Design the nose bumper of a 3.7 kg caged drone that may meet a wall at 1 m/s, so one bumper may see 1.9 J. It sits on a hexagonal post, 5.5 mm across flats, between two decks. Datum is the post's axis at mid-height. The decks' inner faces are at ±18.5 mm, they are 1.2 mm thick, and their front edges lie 4 mm ahead of the axis. Those edges must not touch the wall. Nor may the camera beside it, which swings out to 12.1 mm ahead of the axis and can move 1 mm further on its dampers. Behind, a round sleeve begins 6.3 mm from the axis. The post is fitted first and its rotation is not controlled. Tanks are damp and dusty. Four per aircraft, 200 a year.

A bow crowned to 19 mm ahead of the axis touches first, 6.9 mm before the camera at rest and 5.9 mm before it at the end of its dampers' travel. The bow runs 40.4 mm from top to bottom, so its lips cover both deck edges with 0.5 mm to spare.

PA12 is tough and takes knocks without chipping. Sintering forms the window behind the bow with no core.

The window is 28 mm high and leaves a bow 3 mm thick and 11 mm wide at mid-height. As a clamped beam it begins to yield at 8 × 48 MPa × 16.5 mm³ / 28 mm = 226 N. A flat wall pushes it in by 2.9 mm, then meets the solid shoulders above and below the window, 16.1 mm ahead of the axis and 3 mm ahead of the camera's 13.1 mm. Behind the window the part is solid, so even where something narrow presses the bow shut, it stands 14.2 mm ahead. Whether that absorbs 1.9 J has to be tested. The camera stays off the wall even if the bow takes up nothing. The lips close their 0.2 mm gap to the decks' edges, and stopping in the 2.8 mm that remain takes a mean of 1.9 J / 2.8 mm = 680 N; beside the camera the decks' rounded corners leave 8 mm of each lip's width to bear on those edges, and the lips yield there only at 2 × 8 mm × 1.2 mm × 48 MPa = 920 N. A crown at 13 mm would not do: even if the camera stayed still on its dampers, stopping within a lead of 0.9 mm would take 1.9 J / 0.9 mm = 2100 N, nine times the bow's load, and the shoulders would stand 3 mm short of the camera's 13.1 mm.

The 6.9 mm round bore passes over the post's corners at any rotation, and the decks trap the part, so it needs no screw. The back ends 5 mm behind the axis, with rounded corners, clear of the neighbouring sleeve.

The model, in OpenSCAD:

```openscad
// Bumper. A sleeve on a nose post, with a crowned bow that covers both decks' edges and stands ahead of the camera at any pitch.

$fn = 96;

DECK_T = 1.2;
GAP = 37;
EYE_BORE = 6.9;
NOSE_Y = -307;
BUMPER_Y = -303;
BUMPER_W = 11;
BUMPER_CROWN = 19;
BUMPER_BACK = 5;
BACK_R = 4.5;
LEAD_IN = 0.4;
eps = 0.01;

edge = NOSE_Y - BUMPER_Y - 0.2;
h = GAP / 2 + DECK_T + 0.5;

// Points of an arc from (y, -half) through (crown, 0) to (y, half).
function bow(y, crown, half, steps = 48) =
    let (
        rise = y - crown,
        r = (half * half + rise * rise) / (2 * rise),
        a = asin(half / r)
    )
    [for (i = [0 : steps])
        let (t = a * (2 * i / steps - 1))
        [crown + r - r * cos(t), r * sin(t)]];

// A round bore for a post between the decks, with a lead-in at each end.
module eye_bore() {
    r = EYE_BORE / 2;
    z = GAP / 2;
    rotate_extrude()
        polygon([
            [0, -z - eps],
            [r + LEAD_IN + eps, -z - eps],
            [r, -z + LEAD_IN],
            [r, z - LEAD_IN],
            [r + LEAD_IN + eps, z + eps],
            [0, z + eps]
        ]);
}

// The sleeve and its bow, seen from the side.
module side_profile() {
    difference() {
        polygon(concat(
            bow(edge - 8.5, -BUMPER_CROWN, h),
            [
                [edge, h],
                [edge, GAP / 2],
                [BUMPER_BACK + eps, GAP / 2],
                [BUMPER_BACK + eps, -GAP / 2],
                [edge, -GAP / 2],
                [edge, -h]
            ]
        ));
        polygon(bow(edge - 7, 3 - BUMPER_CROWN, 14));
    }
}

// The width of the bumper, with its back corners rounded, seen from above.
module plan_profile() {
    hull() {
        for (s = [1, -1])
            translate([s * (BUMPER_W / 2 - BACK_R), BUMPER_BACK - BACK_R])
                circle(BACK_R);
        translate([-BUMPER_W / 2, -BUMPER_CROWN - 1])
            square([BUMPER_W, 1]);
    }
}

module bumper() {
    difference() {
        intersection() {
            rotate([90, 0, 90])
                linear_extrude(BUMPER_W + 2, center = true)
                    side_profile();
            linear_extrude(2 * h + 2, center = true)
                plan_profile();
        }
        eye_bore();
    }
}

bumper();
```
